- Holds a bevel pair in mesh inside a robot's leg joint; 600 a year.
- Datum: where pivot axis (y) and motor axis (x, motor at −x) cross, mm.
- Pivot: two flanged bearings 6 x 10 x 3, outer faces at y ±7.5.
- Wheel, 18 across, with its magnet and shim fills y −4.2 to 4.5 and goes in from +x.
- Pinion: teeth 6.4 across, x −6.2 to −9.2. Bearing 5 x 8 x 2.5 behind x −9.6; 2 mm front journal in a 3 mm bush ending at x −4.2.
- A 2 x 12 pin across the shaft at y 0.4, upright at mid travel, must stop just beyond ±45°.
- Link: wall face at x −12, 1.8 thick, bore 9.5. Behind it a motor plate has an 8 mm pilot and M1.6 threads at y −2.15, z ±5.3.
- Cable bundles up to 1.7 mm thick pass at y −4.65, z ±5.75.
- Sensor board at z −6.85.
- Tooth force 94 N at the rated torque, 170 N at the peak of 1.3 N m.

The mesh depends on where the pivot and pinion axes lie, so all their seats are in one piece of metal. It is milled from 7075, for strength in thin sections. Both pivot seats are bored in one set-up, and the pinion's seat, bush hole and spigot in another.

The yoke is a fork 13.8 mm wide, open to the front for the wheel. Its arms are 1.5 mm thick, and the bearings' flanges rest on their outsides. The back wall is 2.3 mm thick and takes the two screws.

Behind it a 9.46 mm spigot centres the yoke in the link. The pinion's 8.03 mm seat runs on through this spigot, so the motor plate's pilot enters the same bore and motor and pinion share an axis.

A nose inside carries the bush at the pinion's front end. It is 5 mm high, and the cross pin meets its edge at 47.4°, so it is the end stop too. Slots above and below let the cables through.

CAD program (FreeCAD, mm):

```python
"""Gear yoke. Holds both ends of the pinion and the pivot's bearings in one piece of metal"""

import FreeCAD as App
import Part
from FreeCAD import Vector

HUB_R = 10.4
BEARING_D = 10
PINION_BEARING_D = 8
SEAT_D, SEAT_END, PINION_SEAT_D = BEARING_D + 0.03, -4.2, PINION_BEARING_D + 0.03  # the outer rings are bonded
YOKE_R, YOKE_HALF, YOKE_ROOM, YOKE_CORNER_R = 6.8, 6.9, 5.4, 1.25
BULKHEAD_X, YOKE_BACK, SPIGOT_L, SEAT_CHAMFER = -9.7, -12, 1.5, 0.2
SPIGOT_D = 9.46
PINION_SEAT_X, CUP_X, CUP_TOP, CUP_HALF, CUP_D, CUP_FLOOR = -9.6, -5.2, -1.2, 3.7, 6.8, -6  # round the pinion
NOSE_X, NOSE_R, NOSE_TOP, NOSE_BEVEL = -4.2, 2.5, 2.2, (0.7, 1.2)  # carries the bush and stops the cross pin
BUSH_D = 3
EARS = [(-2.15, 5.3), (-2.15, -5.3)]
WAY_Y = -4.65
WAY_D = 2
WAY_FLOOR = 4.7
M16_CLEAR = 1.8
FORWARD = Vector(0, -1, 0)
AXLE = Vector(0, 1, 0)
ALONG_MOTOR = Vector(-1, 0, 0)
NOSE_PLAN = [(NOSE_X, -YOKE_ROOM), (NOSE_X, NOSE_TOP), (CUP_FLOOR + NOSE_BEVEL[0], NOSE_TOP), (CUP_FLOOR, NOSE_TOP - NOSE_BEVEL[1]), (CUP_FLOOR, CUP_TOP)]
SPIGOT_END = YOKE_BACK - SPIGOT_L


def yoke_pocket(z, height, *cup):
    """The room between the yoke's arms, from z over this height, with this outline along its back."""
    outline = [(HUB_R, -YOKE_ROOM), (HUB_R, YOKE_ROOM), (BULKHEAD_X, YOKE_ROOM), *cup]
    points = [Vector(x, y, z) for x, y in outline]
    pocket = Part.Face(Part.makePolygon(points + points[:1])).extrude(Vector(0, 0, height))
    corners = []
    for e in pocket.Edges:
        c = e.CenterOfMass
        if e.BoundBox.ZLength > 1 and c.x < 0 and (c.x < BULKHEAD_X + 0.1 or c.y < 0.1 - YOKE_ROOM):
            corners.append(e)
    return pocket.makeFillet(YOKE_CORNER_R, corners)


arc = Part.Arc(Vector(0, -YOKE_HALF, -YOKE_R), Vector(YOKE_R, -YOKE_HALF, 0), Vector(0, -YOKE_HALF, YOKE_R)).toShape()
back = Part.makePolygon([Vector(x, -YOKE_HALF, z) for x, z in ((0, YOKE_R), (YOKE_BACK, YOKE_R), (YOKE_BACK, -YOKE_R), (0, -YOKE_R))])
yoke = Part.Face(Part.Wire([arc] + back.Edges)).extrude(Vector(0, 2 * YOKE_HALF, 0))

spigot = Part.makeCylinder(SPIGOT_D / 2, SPIGOT_L, Vector(YOKE_BACK, 0, 0), ALONG_MOTOR)
spigot = spigot.makeChamfer(SEAT_CHAMFER, [e for e in spigot.Edges if e.CenterOfMass.x < SPIGOT_END + 0.01])
yoke = yoke.fuse(spigot).removeSplitter()

yoke = yoke.cut(yoke_pocket(-YOKE_R, 2 * YOKE_R, (BULKHEAD_X, CUP_TOP), *reversed(NOSE_PLAN)))
for s in (1, -1):
    # the nose's flanks, on which the cross pin stops
    yoke = yoke.cut(yoke_pocket(s * NOSE_R, s * YOKE_R, (BULKHEAD_X, CUP_TOP), (CUP_X, CUP_TOP), (CUP_X, -YOKE_ROOM)))
    # top of the cup, under the screw's head
    yoke = yoke.cut(yoke_pocket(s * CUP_HALF, s * YOKE_R, (BULKHEAD_X, -YOKE_ROOM)))
    # wire way through the bulkhead
    way_end = BULKHEAD_X + WAY_D
    way_z = WAY_FLOOR if s > 0 else -WAY_FLOOR - YOKE_R
    way = Part.makeBox(way_end - YOKE_BACK + 1, WAY_D, YOKE_R, Vector(YOKE_BACK - 1, WAY_Y - WAY_D / 2, way_z))
    way = way.fuse(Part.makeCylinder(WAY_D / 2, YOKE_R, Vector(way_end, WAY_Y, way_z))).removeSplitter()
    yoke = yoke.cut(way)

for out in (AXLE, FORWARD):
    yoke = yoke.cut(Part.makeCylinder(SEAT_D / 2, YOKE_HALF, out * -SEAT_END, out))
for d, mouth, out in ((SEAT_D, YOKE_HALF, AXLE), (SEAT_D, YOKE_HALF, FORWARD), (PINION_SEAT_D, -SPIGOT_END, ALONG_MOTOR)):
    yoke = yoke.cut(Part.makeCone(d / 2, d / 2 + SEAT_CHAMFER, SEAT_CHAMFER, out * (mouth - SEAT_CHAMFER), out))
for d, floor in ((PINION_SEAT_D, PINION_SEAT_X), (CUP_D, CUP_FLOOR), (BUSH_D, 0)):
    yoke = yoke.cut(Part.makeCylinder(d / 2, floor - SPIGOT_END, Vector(floor, 0, 0), ALONG_MOTOR))
for y, z in EARS:
    yoke = yoke.cut(Part.makeCylinder(M16_CLEAR / 2, BULKHEAD_X - YOKE_BACK, Vector(BULKHEAD_X, y, z), ALONG_MOTOR))

result = yoke.removeSplitter()
Part.show(result)
```
